The free end of a hollow steel beam in a welding cell has to be closed against spatter, dust and fingers.
- Beam: rectangular tube 101.6 x 177.8 mm, wall 7.9 mm, outer corners rounded to about 13 mm, cut square.
- A carriage runs along the beam with 2 mm of play at its front, top and bottom, right up to this end. Nothing may stand out past the tube's outline, fastening included.
- No load except a knock.
- The end is never opened again.
- 120 a year.

A plug of plastic would melt under spatter, so the end gets a steel plate: 3 mm S235, laser-cut and welded on.

It measures 95.6 x 171.8 mm, 3 mm smaller than the tube on every side. That step is the seat for a fillet weld, which so stays inside the tube's outline and can't catch the carriage. The plate still rests on almost 5 mm of the 7.9 mm wall all round, so it needs no fitting or tacking jig.

The corners are rounded to 10 mm, the tube's radius less the step, and the weld runs round at an even width. With no load to carry, 3 mm is chosen for welding: much thinner sheet would burn through beside so heavy a wall.

CAD program (OpenSCAD, mm):

```openscad
// Beam cap.

$fn = 96;

PLATE = 3.04;
BEAM = [101.6, 177.8, 7.938];

width = BEAM[0] - 6;
depth = BEAM[1] - 6;
t = PLATE;
radius = 10;

module rectangle(width, depth, radius = 0) {
    offset(r = radius)
        square([width - 2 * radius, depth - 2 * radius], center = true);
}

linear_extrude(height = t)
    rectangle(width, depth, radius);
```
